The flight camera of our small quadcopter hangs between two uprights at the nose. Yours is the right one, 400 a year.

Datum: the camera's tilt axis, with widths from the aircraft's centre plane.

- Deck plate 10.0 mm below the axis, top plate 8.0 mm above it.
- M2 screws, all 12.25 mm from the centre plane: one from above, 9.5 mm ahead; two from below, 7.9 mm ahead and 12.2 mm behind. Each reaches in up to 4.5 mm.
- Camera flank at 9.5 mm. A rubber damper, 1 mm proud of your inner face, fills that gap. Its drop-shaped plug is 2 mm thick: 3 mm radius round the axis, widening rearward to an arc of 8.2 mm radius, from level to 60 degrees down.
- Two screws with 5 mm heads, 2 mm high, sit on the plug and are driven from outboard. One is on the axis; the other, 5.2 mm behind it, swings with the camera from level to 60 degrees down.
- Propeller tips sweep to 16.7 mm, 14.9 mm ahead.

A landing sends up to 10 N through the front lower screw.

Three M2 threads and a rubber seat in a narrow upright call for metal. I mill the piece from 6061-T6, from both sides, and tap it above and below.

The inner face lies at 10.5 mm, 1 mm off the camera. The outer face is at 14.7 mm, which leaves the propeller tips about 2 mm. Those 4.2 mm take the damper's 2 mm plug and, outside it, the 2 mm screw heads. The drop-shaped opening therefore goes right through: it seats the plug, lets the heads swing and admits the key.

Each thread is 5.6 mm deep for screws that reach 4.5 mm. The holes stand clear of the opening, with about 3.5 mm of metal between it and the rear one.

The front edge bows forward and has a 0.8 mm bevel. Toward the foot the outer face curves in by 0.9 mm, which still leaves a wall of about 0.5 mm outside the lower threads.

The model, in build123d:

```python
"""Right cage side, placed as in the aircraft: x = 0 is the centre plane, the nose points to -y and z = 0 is the ground. The camera's tilt axis lies at y = -42.6, z = 20.5."""

import math
from build123d import *

sole_t = 3.5  # the frame stands on its four feet, with the screw heads under it 1.5 off the ground
plate_t = 2
arm_t = 3  # in aluminium, nearly as stiff as 3.5 in carbon
stack_room = 18
edge_break = 0.3
bottom_z = sole_t
arm_z = bottom_z + plate_t
middle_z = arm_z + arm_t
deck_z = middle_z + plate_t
top_z = deck_z + stack_room
m2 = 2
m2_core = 1.6
tap_depth, core_depth, tap_mouth = 5.6, 7.2, 2.3
front_post = (12.25, -20.8)
cage_x = front_post[0]
cage_in, cage_out = 10.5, 14.7  # a cage side's inner and outer face
nose_screw = (cage_x, -52.1)
foot_screw, heel_screw = (cage_x, -50.5), (cage_x, -30.4)
pivot_y = -42.6
pivot_z = 20.5
tilt_range = (0, 60)
cage_nose = [(-53.6, deck_z, 0), (-55.9, 20, 40), (-54.6, top_z, 0)]  # the front edge bows forward
cage_profile = [*cage_nose, (-49.4, top_z, 0.5), (-48, 25, 1.8), (-35, 25, 3), (-28.2, 19, 2), (-28.2, deck_z, 0.5)]  # behind the front edge
cage_bow_z, cage_bow, cage_bevel = 23, 0.9, 0.8  # from this height down the outer face bows in toward the foot; a bevel runs down its front edge
lock_r = 5.2  # from the pivot screw back to the screw that runs in the damper's slot
tilt_sweep = tilt_range[1] - tilt_range[0]
damper_r = 3


def outline(corners, plane=Plane.XY):
    """A face through the corners, each rounded to its radius."""
    with BuildSketch(plane) as face:
        with BuildLine():
            FilletPolyline([corner[:2] for corner in corners], radius=[corner[2] if len(corner) > 2 else 0 for corner in corners], close=True)
        make_face()
    return face.sketch


def across(x):
    """The upright plane along the body at x: sketches are (y, z), and extrude toward +x."""
    return Plane.YZ.offset(x)


def station(y):
    """The upright plane across the body at y: sketches are (x, z), and extrude toward the nose."""
    return Plane.XZ.offset(-y)


def tapped_hole(mouth):
    """A blind M2 hole under the plane, with its core drilling."""
    point = m2_core / 2 / math.tan(math.radians(59))
    with BuildPart() as hole:
        with BuildSketch(Plane.XZ):
            Polygon((0, 0), (0, -core_depth - point), (m2_core / 2, -core_depth), (m2_core / 2, -tap_depth), (m2 / 2, -tap_depth), (m2 / 2, (m2 - tap_mouth) / 2), (tap_mouth / 2, 0), align=None)
        revolve(axis=Axis.Z)
    return mouth * hole.part


def cage_taps(side):
    """Mouth and way out of a cage side's three tapped holes."""
    return [((side * x, y, z), (0, 0, way)) for (x, y), z, way in ((nose_screw, top_z, 1), (foot_screw, deck_z, -1), (heel_screw, deck_z, -1))]


def teardrop(radius, plane):
    """The damper's outline: round the pivot, and round the lock screw's sweep."""
    reach = lock_r + radius
    half = math.radians(tilt_sweep / 2)
    with BuildSketch(plane) as drop:
        with BuildLine():
            CenterArc((0, 0), reach, -tilt_sweep / 2, tilt_sweep)
            for side in (1, -1):
                end = Vector(math.cos(half), side * math.sin(half))
                out = Vector(-math.sin(half), side * math.cos(half)) * radius
                RadiusArc(end * reach, end * lock_r + out, -side * radius)
                Line(end * lock_r + out, out)
            ThreePointArc(out, (-radius, 0), (out.X, -out.Y))
        make_face()
    return drop.sketch


def damper_plane(x, side):
    """At the pivot, with z outward and x along the middle of the lock screw's sweep."""
    return Plane((x, pivot_y, pivot_z), x_dir=Vector(0, 1, 0).rotate(Axis.X, -sum(tilt_range) / 2), z_dir=(side, 0, 0))


with BuildPart() as side:
    extrude(outline(cage_profile, across(cage_in)), amount=cage_out - cage_in, dir=(1, 0, 0))
    chamfer(side.edges().group_by(Axis.X)[0], edge_break)
    with BuildSketch(station(0)):
        with BuildLine():
            TangentArc((cage_out, cage_bow_z), (cage_out - cage_bow, deck_z), tangent=(0, -1))
            Polyline((cage_out - cage_bow, deck_z), (cage_out, deck_z), (cage_out, cage_bow_z))
        make_face()
    extrude(amount=60, mode=Mode.SUBTRACT)
    front = [edge for edge in side.edges() if edge.center().X > cage_x + 1 and edge.center().Y < cage_nose[0][0] and edge.bounding_box().size.Z > 0.01]
    chamfer(front, cage_bevel)
    extrude(teardrop(damper_r, damper_plane(cage_in, 1)), amount=cage_out - cage_in, dir=(1, 0, 0), mode=Mode.SUBTRACT)
    for mouth, way in cage_taps(1):
        add(tapped_hole(Plane(mouth, z_dir=way)), mode=Mode.SUBTRACT)

result = side.part
```
